The elbow of our robot arm carries two axes at right angles. The datum is on the J3 axis, which is y; x points along the forearm.

- J3 reducer: body 150, sixteen M8 screws on a 166 circle, against a face at y -140. The lower arm swings past at y -164.
- J3 motor: 100 square, spigot 95, flange at y -74, pointing to +y, under a cover.
- J4 axis: along x at z 215. Its bearing, 120 x 16, sits at x 259; a 138 mm cover with a 110 mm spigot closes the rear at x 146.
- J4 drive: a 52 mm nose enters from a pad at y 104, on a line at x 215, z 184.

J4's gears run in grease; the motor's room stays dry, and cables enter it. At worst J1 throws 1.3 kN sideways on the wrist, at x 890, back and forth. Weight here costs payload. 200 a year.

Two rooms that mustn't mix, on axes 215 mm apart: I cast them as one piece in A356-T6, with one core for the motor's tub and one for J4's gear case. Sand casting suits 200 a year, and aluminium suits a part that the shoulder must lift.

The tub has 10 mm walls and opens toward +y, so the motor goes in from the free side. The reducer's pocket is at its other end.

The critical place is the bridge between the rooms. It runs at 44° to the forearm, so the sideways throw both bends and twists it: the lever is about 620 mm in bending, so 0.81 kN m, and about 425 mm in twist, so 0.55 kN m. I make the bridge 62 mm deep; its narrowest section is about 61 wide, which gives 0.81 x 10⁶ / (61 x 62² / 6) = 21 MPa of bending and 0.55 x 10⁶ / (0.208 x 62 x 61²) = 11.5 MPa of shear. Together that is √(21² + 3 x 11.5²) = 29 MPa, about half of the 60 MPa that a polished bar of sand-cast A356-T6 bears in reversed bending. It runs into the tub with an 8 mm radius, since the load reverses at every stroke. Behind it a solid pier fills the tub's corner, and a 12 mm shelf ties that to the reducer's boss, so the thin wall isn't left to bend alone.

The model, in build123d:

```python
"""Elbow."""

import math
from functools import cache
from typing import NamedTuple
from build123d import *

ELBOW_OFFSET = 215
NIP = 0.2  # a crossed roller bearing stands so far proud, for its retainer to clamp it
SHIM = 0.5  # nominal: each is picked at assembly
LEAD_IN = 0.5
CORD = 1.5
CORNER_GROOVE = 1.4
DRILL_POINT = 140
PITCH = {3: 0.5, 4: 0.7, 5: 0.8, 6: 1, 8: 1.25, 10: 1.5, 12: 1.75, 16: 2, 20: 2.5}
CLEARANCE = {3: 3.4, 4: 4.5, 5: 5.5, 6: 6.6, 8: 9, 10: 11, 12: 13.5, 16: 17.5}
COUNTERBORE = {4: 8, 5: 10, 6: 11, 8: 15, 10: 18, 12: 20, 16: 28}
X, Y, Z = Vector(1, 0, 0), Vector(0, 1, 0), Vector(0, 0, 1)
CUT = Mode.SUBTRACT
CENTRE = [(0, 0)]


def xyz(vector):
    return [round(value, 5) + 0 for value in vector]


def facing(origin, normal, x=None):
    """The plane through origin that looks along normal."""
    return Plane(origin, x_dir=x if x is not None else Y if abs(normal.X) > 0.5 else X, z_dir=normal)


def up(z, x=0, y=0):
    return facing((x, y, z), Z)


def down(z, x=0, y=0):
    return facing((x, y, z), -Z)


def reverse(plane, offset=0):
    return facing(plane.offset(offset).origin, -plane.z_dir, plane.x_dir)


def polar(radius, angle):
    return radius * math.cos(math.radians(angle)), radius * math.sin(math.radians(angle))


def circle(d, count, first=0):
    return [polar(d / 2, first + 360 * k / count) for k in range(count)]


def grid(xs, ys):
    return [(x, y) for y in ys for x in xs]


def corners(width, height, x=0, y=0):
    return grid((x - width / 2, x + width / 2), (y - height / 2, y + height / 2))


def outline(points):
    """A sketch through corners (x, y), or (x, y, radius) where they are rounded."""
    spots = [Vector(*p[:2]) for p in points]
    turns = []
    for k, p in enumerate(points):
        here, radius = spots[k], p[2] if len(p) > 2 else 0
        back, ahead = (spots[k - 1] - here).normalized(), (spots[(k + 1) % len(spots)] - here).normalized()
        if radius:
            half = math.radians(back.get_angle(ahead)) / 2
            leg, sag = radius / math.tan(half), radius / math.sin(half) - radius
            turns.append((here + back * leg, here + (back + ahead).normalized() * sag, here + ahead * leg))
        else:
            turns.append((here,))
    edges = []
    for turn, following in zip(turns, turns[1:] + turns[:1]):
        if len(turn) == 3:
            edges.append(Edge.make_three_point_arc(*turn))
        if (following[0] - turn[-1]).length > 1e-6:
            edges.append(Edge.make_line(turn[-1], following[0]))
    return Face(Wire(edges))


def oblong(x0, x1, y0, y1, radius=0):
    return outline([(x0, y0, radius), (x1, y0, radius), (x1, y1, radius), (x0, y1, radius)])


def centred(size):
    """A disc of that diameter, or an oblong of (width, height, corner radius)."""
    if isinstance(size, tuple):
        return oblong(-size[0] / 2, size[0] / 2, -size[1] / 2, size[1] / 2, *size[2:])
    return Face(Wire.make_circle(size / 2))


def pad(sketch, start, end, plane=Plane.XY, mode=Mode.ADD, at=CENTRE):
    """Extrudes a sketch from start to end above a plane, at each of the places."""
    extrude([plane * Pos(*p, start) * sketch for p in at], amount=end - start, dir=plane.z_dir, mode=mode)


def chamfered(profile):
    """The (radius, z) corners of a turned profile of (diameter, z) or (diameter, z, chamfer)."""
    spots, result = [Vector(p[0] / 2, p[1]) for p in profile], []
    for k, p in enumerate(profile):
        neighbours = spots[k - 1], spots[(k + 1) % len(spots)]
        result += [spots[k] + (n - spots[k]).normalized() * p[2] for n in neighbours] if len(p) > 2 else [spots[k]]
    return [(p.X, p.Y) for p in result]


def spun(points, plane=Plane.XY, mode=Mode.ADD):
    """Revolves corners of (radius, z) or (radius, z, fillet) about a plane's normal."""
    revolve(plane * Rot(90, 0, 0) * outline(points), Axis(plane.origin, plane.z_dir), mode=mode)


def turned(profile, plane=Plane.XY, mode=Mode.ADD):
    spun(chamfered(profile), plane, mode)


class Holes(NamedTuple):
    """Holes that enter the metal from a plane. With a thread's length, d is the thread's size."""

    plane: Plane
    points: list
    d: float
    depth: float
    thread: float = 0
    sink: tuple = ()  # counterbore: diameter, depth
    ream: bool = False
    fine: float = 0  # pitch, if it isn't the coarse one
    tip: float = DRILL_POINT
    unreamed: float = 1  # what is left as drilled, under the reamer

    @property
    def pitch(self):
        return self.fine or PITCH[self.d]

    @property
    def drill(self):
        return round(self.d - self.pitch + 0.01, 1) if self.thread else round(self.d - 0.2, 1) if self.ream else self.d

    @property
    def point(self):
        return self.tip if self.drill <= 25 else 180

    def cut(self):
        point = self.drill / 2 / math.tan(math.radians(self.point / 2))
        steps = [self.sink] if self.sink else []
        if self.thread or self.ream:
            steps.append((self.d, self.thread or self.depth - self.unreamed))
        profile, level = [(0, 0)], 0
        for d, depth in steps + [(self.drill, self.depth)]:
            profile, level = profile + [(d, level), (d, -depth)], -depth
        with BuildPart() as tool:
            turned(profile + [(0, level - point)])
        with Locations(*[self.plane * Pos(*p) for p in self.points]):
            add(tool.part, mode=CUT)

    def threads(self):
        return [{"male": False, "d": self.d, "pitch": self.pitch, "from": xyz(self.plane.from_local_coords((*p, 0))), "to": xyz(self.plane.from_local_coords((*p, -self.thread)))} for p in self.points]


def tapped(plane, points, size, length, fine=0):
    """Tapped holes, drilled three pitches deeper than the thread."""
    return Holes(plane, points, size, length + 3 * (fine or PITCH[size]), length, fine=fine)


class Pocket(NamedTuple):
    """Metal milled away above a plane, which becomes the floor."""

    plane: Plane
    size: object  # diameter, or (width, height, corner radius)
    height: float
    cored: float = 0  # diameter that is open already
    seat: bool = False  # H7, with a lead-in
    free: bool = False  # a face with nothing standing round it
    lead: float = LEAD_IN

    def cut(self):
        if self.seat and self.lead:
            d, h = self.size, self.height
            turned([(0, 0), (d, 0), (d, h - self.lead), (d + 2 * self.lead, h), (0, h)], self.plane, CUT)
        else:
            pad(centred(self.size), 0, self.height, self.plane, CUT)


def seat(mouth, d, depth, cored=0, cord=0):
    """An H7 bore that goes into the face mouth; with a cord, its chamfer takes an O-ring."""
    return Pocket(mouth.offset(-depth), d, depth, cored, seat=True, lead=CORNER_GROOVE * cord or LEAD_IN)


def machine(features):
    for feature in features:
        feature.cut()


class Bolts(NamedTuple):
    """A screwed joint. The plane is the joint face, and looks from the tapped piece to the heads."""

    plane: Plane
    points: list
    size: int
    length: float
    grip: float
    standard: str = "ISO4762"

    def taps(self, through=0):
        pitch = PITCH[self.size]
        if through:
            return Holes(self.plane, self.points, self.size, through + 3.5 * pitch + 1, through + 2 * pitch + 0.5)
        return tapped(self.plane, self.points, self.size, self.length - self.grip + 2 * pitch)

    def holes(self, thickness=0):
        """Clearance holes, counterbored if the piece is thicker than the grip."""
        sink = (COUNTERBORE[self.size], thickness - self.grip) if thickness else ()
        return Holes(self.plane.offset(thickness or self.grip), self.points, CLEARANCE[self.size], (thickness or self.grip) + 0.5, sink=sink)

    def within(self, plane):
        """The same joint, for a unit that stands on that plane."""
        return self._replace(plane=Plane(plane * self.plane.location))

    def places(self, *frames):
        return [frame * (self.plane * Pos(*p, self.grip)) for frame in frames for p in self.points]


def ridge(origin, normal, pull, draft=1.5):
    """Gives a casting's end its draft: it falls away from the parting on both sides."""
    for side in (1, -1):
        split(bisect_by=Plane(origin, z_dir=normal + pull * side * math.tan(math.radians(draft))), keep=Keep.BOTTOM)


NIPPLE_THREAD = 5.5
PLUGS = {
    "M23 6": (28, 28, 12), "M17 6": (21, 21, 10), "M12 6": (15, 15, 9), "Mini-Fit 2x3": (13.8, 9.6, 9), "Micro-Fit 2x3": (9.9, 6.9, 6),
    "RJ45": (13.5, 13, 13), "D-sub 37": (69.9, 15, 6), "heavy-duty 40": (73, 43, 12),
    "pluggable 5.08 2": (10.2, 15, 8), "pluggable 5.08 3": (15.3, 15, 8), "pluggable 5.08 4": (20.3, 15, 8), "pluggable 5.08 6": (30.5, 15, 8),
}


class Servo(NamedTuple):
    """A braked servo motor with an absolute encoder: flange face on z = 0, shaft toward -z, sockets toward +x."""

    name: str
    torque: float
    grams: int
    square: float
    flange: float
    spigot: tuple  # diameter, height
    bolt: tuple  # circle, size, length
    shaft: tuple  # diameter, length
    ends: tuple  # where stator, brake and encoder end
    cap: float
    plugs: tuple  # power, encoder
    flush: bool = False  # its sockets are let into the frame

    @property
    def bolts(self):
        return Bolts(Plane.XY, circle(self.bolt[0], 4, 45), self.bolt[1], self.bolt[2], self.flange)

    @property
    def sockets(self):
        stator, brake, encoder = self.ends
        power, signal = [self.square / 2 - PLUGS[plug][2] - 1.5 for plug in self.plugs] if self.flush else (self.square / 2 - 10, self.cap / 2)
        return facing((power, 0, (stator + brake) / 2), X), facing((signal, 0, (brake + encoder) / 2), X)

    @property
    def cover_taps(self):
        return tapped(up(self.ends[1]), corners(0.4 * self.square, self.square - 24), 6, 12)

    @property
    def shaft_tap(self):
        return tapped(down(-self.shaft[1]), CENTRE, 6, 16)

    @property
    def large(self):
        return self.square >= 100

    @property
    def gland(self):
        """The middle of the O-ring's groove in a small motor's flange, whose spigot is too short to share with one."""
        return self.spigot[0] + 5

    def section(self):
        """Square, with a channel down each corner for the flange screws."""
        half, notch = self.square / 2, polar(self.bolt[0] / 2, 45)[0] - self.bolt[1]
        quarter = [Vector(half, notch - 4), Vector(half - 4, notch), Vector(notch + 3, notch), Vector(notch, notch + 3), Vector(notch, half - 4), Vector(notch - 4, half)]
        return outline([tuple(p.rotate(Axis.Z, angle))[:2] for angle in (0, 90, 180, 270) for p in quarter])


ELBOW_MOTOR = Servo("AC servo motor 100 mm, 200 V, 1.5 kW, 6 N m, 5000 rpm, 24 V brake, absolute encoder", 6, 6200, 100, 12, (95, 6), (115, 6, 25), (19, 55), (115, 150, 185), 66, ("Mini-Fit 2x3", "Micro-Fit 2x3"))


class Reducer(NamedTuple):
    """A two-stage cycloidal reducer with its main bearings and lip seal: output face on z = 0, input side toward +z."""

    name: str
    ratio: float
    rated: float
    grams: int
    output: float
    body: float
    flange: tuple  # diameter, from, to
    length: float
    bore: float
    case_bolt: tuple  # circle, count, size, length
    output_bolt: tuple  # circle, count, size, length, grip

    @property
    def case_bolts(self):
        d, count, size, length = self.case_bolt
        return Bolts(down(self.flange[2]), circle(d, count, 180 / count), size, length, self.flange[2] - self.flange[1])

    @property
    def output_bolts(self):
        d, count, size, length, grip = self.output_bolt
        return Bolts(down(0), circle(d, count), size, length, grip)

    @property
    def o_ring_z(self):
        return self.flange[2] + 8


SCREW_RING_T = 4.76  # a hard ring spreads the load of the output screws over the lower arm's aluminium
J3_REDUCER = Reducer("cycloidal reducer RV-60N, 102.17 to 1, 600 N m", 102.17, 600, 8900, 130, 150, (183, 14, 28), 66, 42, (166, 16, 8, 30), (104, 12, 10, 40, 20 + SCREW_RING_T))
STOCK = 3  # on cast faces that are machined
BLANK_BOLT = Bolts(Plane.XY, CENTRE, 6, 8, 0, "ISO7380")  # closes a tapped hole that is there for the user's brackets
BLANK_SPOT = 13  # the spot face under its head


def grease_way(face, depth):
    return Holes(face.offset(3), CENTRE, 6, depth + 2, NIPPLE_THREAD + 5, tip=118)


def blank_ways(face, wall, points=CENTRE):
    """Tapped holes through a cast wall, spot-faced down to that face."""
    return BLANK_BOLT.within(face.offset(STOCK)).taps(wall + STOCK)._replace(points=points, sink=(BLANK_SPOT, STOCK))


REDUCER_SEAT = facing((0, -168, 0), Y)  # output faces of J2 and J3, from the arm's middle plane
REDUCER_POCKET = 42
ROLL_BEARING = (80, 120, 16)
ROLL_SEAL = (90, 110, 8)
HYPOID_OFFSET = 31
HYPOID_GAP = 7.5
MOTOR_PLATE_T = 17


class Retainer(NamedTuple):
    """Clamps a crossed roller bearing's outer ring and carries its lip seal."""

    d: float
    thickness: float
    seal: tuple
    bolts: Bolts

    @property
    def profile(self):
        _, bore, width = self.seal
        floor = self.thickness - width
        return [(bore - 6, 0, 0.3), (self.d, 0, 0.3), (self.d, self.thickness, 1), (bore, self.thickness, LEAD_IN), (bore, floor), (bore - 6, floor)]

    @property
    def cuts(self):
        return [self.bolts.holes(self.thickness)]


ROLL_RETAINER = Retainer(150, 11, ROLL_SEAL, Bolts(Plane.XY, circle(134, 8, 22.5), 5, 16, 5.5))
ELBOW_SIDE = facing((0, 0, 0), -Y)  # the parting: x along the forearm, y toward J4, z toward the lower arm
ELBOW_R, ELBOW_FRONT, ELBOW_CORNER, ELBOW_WALL, ELBOW_RIM = 101, 150, 48, 10, 2
J3_CASE_FACE = reverse(REDUCER_SEAT, J3_REDUCER.flange[2])
J3_MOTOR_SEAT = facing((0, -74, 0), Y)
ELBOW_BRIDGE = [(76, 86, 4), (134, 35, 8), (254, 150, 20), (254, 205, 8), (152, 205, 8), (152, 150, 20), (126, 112, 40)]
BRIDGE_DEPTH, BRIDGE_EDGE_R, BRIDGE_ROOT_R = 62, 4, 8
ELBOW_STRUT = [(125, -92, 4), (228, -40, 30), (256, 60, 60), (256, 170, 4), (125, 120, 4)]
PIER_X, PIER_Z, PIER_FLARE, PIER_SHELF = 100, 36, 15, 12
PIER_HAUNCH = (70, 20)  # along the tub's upper wall, and in from its outside
ELBOW_PIER = [(PIER_X - PIER_HAUNCH[0], ELBOW_R), (PIER_X, ELBOW_R - PIER_HAUNCH[1], 8), (PIER_X, PIER_Z, 24), (ELBOW_FRONT - PIER_FLARE, PIER_Z, 8), (ELBOW_FRONT, PIER_Z - PIER_FLARE), (ELBOW_FRONT, ELBOW_R)]
ELBOW_BOSS_D, ELBOW_BOSS_ROOT = 188, 50  # behind its root the boss is one with the tub's wall
ROLL_AXIS = facing((0, 0, ELBOW_OFFSET), X)
J4_FACE, J4_REAR = ROLL_AXIS.offset(259), reverse(ROLL_AXIS, 146)
J4_HOUSING = [(0, 140), (66, 140), (106, 150, 10), (77, 266), (0, 266)]
J4_ROOM = [(0, 140), (51, 140), (51, 163), (90, 163, 6), (70, 234, 6), (51, 234), (51, 266), (0, 266)]
J4_RING_H = 20
J4_PINION_X = J4_FACE.origin.X - ROLL_BEARING[2] - SHIM - J4_RING_H - HYPOID_GAP
J4_PAD_Y, CARTRIDGE_T = 104, 22
J4_SHAFT = facing((J4_PINION_X, J4_PAD_Y + CARTRIDGE_T + MOTOR_PLATE_T, ELBOW_OFFSET - HYPOID_OFFSET), Y, -Z)
CARTRIDGE_NOSE = (52, 42)
CARTRIDGE_FOOT = -MOTOR_PLATE_T - CARTRIDGE_T
CARTRIDGE_BOLTS = Bolts(up(CARTRIDGE_FOOT), grid((-18, 28), (-28, 28)), 6, 25, 14)
J4_COVER_T = 8
J4_COVER_BORE = 110
J4_COVER_BOLTS = Bolts(Plane.XY, circle(124, 6), 5, 16, J4_COVER_T)
CONDUIT_GLAND = facing((ELBOW_FRONT - 3, -58, 12), X)
ELBOW_GLAND = facing((82, -36, ELBOW_R - 2.5), Z)  # the sleeves end at its pot, in which the leads are spread apart and cast in resin
ELBOW_DRAIN = facing((ELBOW_FRONT - 3, -58, -42), X)  # in the wall that is the tub's floor when the arm is parked
ELBOW_NIPPLES = [facing((0, -99, 2.5 - ELBOW_R), -Z), Plane(ROLL_AXIS * facing((0, 93.5, 200), Y).location)]
ELBOW_BLANK_FACE, ELBOW_BLANKS = down(1.5 - ELBOW_R, 0, -14), grid((6, 50, 72), [0])
ELBOW_COVER_SEAT = facing((0, -ELBOW_RIM, 0), Y)
ELBOW_CUTS = [
    Pocket(J3_CASE_FACE, 220, STOCK, cored=138),
    seat(J3_CASE_FACE, J3_REDUCER.body, REDUCER_POCKET, cored=84),
    J3_REDUCER.case_bolts.within(REDUCER_SEAT).taps(),
    Holes(facing((192, -18, -12), -Y), CENTRE, 46, 20),
    Pocket(Plane(ELBOW_COVER_SEAT * Pos((ELBOW_FRONT - ELBOW_R) / 2, 0)), (ELBOW_FRONT + ELBOW_R + 4, 2 * ELBOW_R + 4, ELBOW_CORNER), ELBOW_RIM + 1),
    Pocket(J3_MOTOR_SEAT, 144, STOCK + 1, cored=84),
    seat(J3_MOTOR_SEAT, ELBOW_MOTOR.spigot[0], 25, cored=84, cord=CORD),
    ELBOW_MOTOR.bolts.within(J3_MOTOR_SEAT).taps(),
    Pocket(Plane(J4_SHAFT * Pos(10, 0, CARTRIDGE_FOOT)), (104, 92, 10), 6),
    seat(J4_SHAFT.offset(CARTRIDGE_FOOT), CARTRIDGE_NOSE[0], CARTRIDGE_NOSE[1] + 10, cord=CORD),
    CARTRIDGE_BOLTS.within(J4_SHAFT).taps(),
    Pocket(J4_FACE.offset(-NIP), 170, 5, cored=98, free=True),
    Pocket(J4_FACE.offset(-33), 108, 33, cored=98),
    seat(J4_FACE, ROLL_BEARING[1], ROLL_BEARING[2], cored=106, cord=CORD),
    ROLL_RETAINER.bolts.within(J4_FACE).taps(),
    Holes(CONDUIT_GLAND.offset(4), CENTRE, 32, 22, 18, (46, 4), fine=1.5),
    Holes(ELBOW_DRAIN.offset(4), CENTRE, 12, 22, 17, (22, 4), fine=1.5),
    Pocket(J4_REAR, 142, 5, cored=98),
    seat(J4_REAR, J4_COVER_BORE, 19, cored=98, cord=CORD),
    J4_COVER_BOLTS.within(J4_REAR).taps(),
    Holes(ELBOW_GLAND.offset(4), CENTRE, 25, 28, 24, (38, 4), fine=1.5),
    grease_way(ELBOW_NIPPLES[0], 28),
    grease_way(ELBOW_NIPPLES[1], 22),
    blank_ways(ELBOW_BLANK_FACE, ELBOW_WALL, ELBOW_BLANKS),
]


def elbow_outline(inset=0):
    r = ELBOW_R - inset
    return outline([(-r, -r, r), (ELBOW_FRONT - inset, -r, ELBOW_CORNER - inset), (ELBOW_FRONT - inset, r, ELBOW_CORNER - inset), (-r, r, r)])


@cache
def elbow_body():
    with BuildPart() as housing:
        spun(J4_HOUSING, ROLL_AXIS)
        ridge(J4_REAR.offset(4.5).origin, -X, Y)
        ridge(J4_FACE.offset(4.5).origin, X, Y)
    with BuildPart() as bridge:
        extrude(ELBOW_SIDE * outline(ELBOW_BRIDGE), BRIDGE_DEPTH, taper=2)
        fillet(bridge.edges().group_by(Axis.Y)[0], BRIDGE_EDGE_R)
    with BuildPart() as body:
        extrude(ELBOW_SIDE * elbow_outline(), STOCK - J3_CASE_FACE.origin.Y, taper=1.3)
        fillet(body.edges().group_by(Axis.Y)[0], 8)
        add(bridge.part)
        fillet([edge for edge in body.edges(Select.NEW) if edge.center().Y < -1], BRIDGE_ROOT_R)
        extrude(ELBOW_SIDE * outline(ELBOW_STRUT), 16, taper=3)
        add(housing.part)
        extrude(J4_SHAFT.offset(-J4_SHAFT.origin.Y) * oblong(-36, 44, -42, 42, 16), J4_PAD_Y + STOCK, taper=2)
    return body.part


@cache
def elbow_rooms():
    """The motor's tub with the reducer's pocket, and the gear case of J4."""
    depth = -J3_MOTOR_SEAT.origin.Y - STOCK
    with BuildPart() as tub:
        extrude(ELBOW_SIDE * elbow_outline(ELBOW_WALL), -J3_CASE_FACE.origin.Y - ELBOW_WALL, taper=1.3)
        for boss in (centred(ELBOW_BOSS_D), oblong(-ELBOW_R, ELBOW_BOSS_ROOT, -ELBOW_R, ELBOW_R)):
            pad(boss, depth, 150, ELBOW_SIDE, CUT)
        pad(outline(ELBOW_PIER), 0, depth + PIER_SHELF, ELBOW_SIDE, CUT)
        pad(oblong(0, ELBOW_FRONT, PIER_Z, ELBOW_R), depth, depth + PIER_SHELF, ELBOW_SIDE, CUT)
        spun([(0, STOCK), (72, STOCK), (71, STOCK - REDUCER_POCKET, 4), (44, STOCK - REDUCER_POCKET), (44, -75), (0, -75)], J3_CASE_FACE)
    with BuildPart() as gear_case:
        spun(J4_ROOM, ROLL_AXIS)
    return tub.part, gear_case.part


body = elbow_body()
rooms = elbow_rooms()
cuts = ELBOW_CUTS

with BuildPart() as casting:
    add(body)
    for room in rooms:
        add(room, mode=CUT)
    machine(cuts)

result = casting.part
```
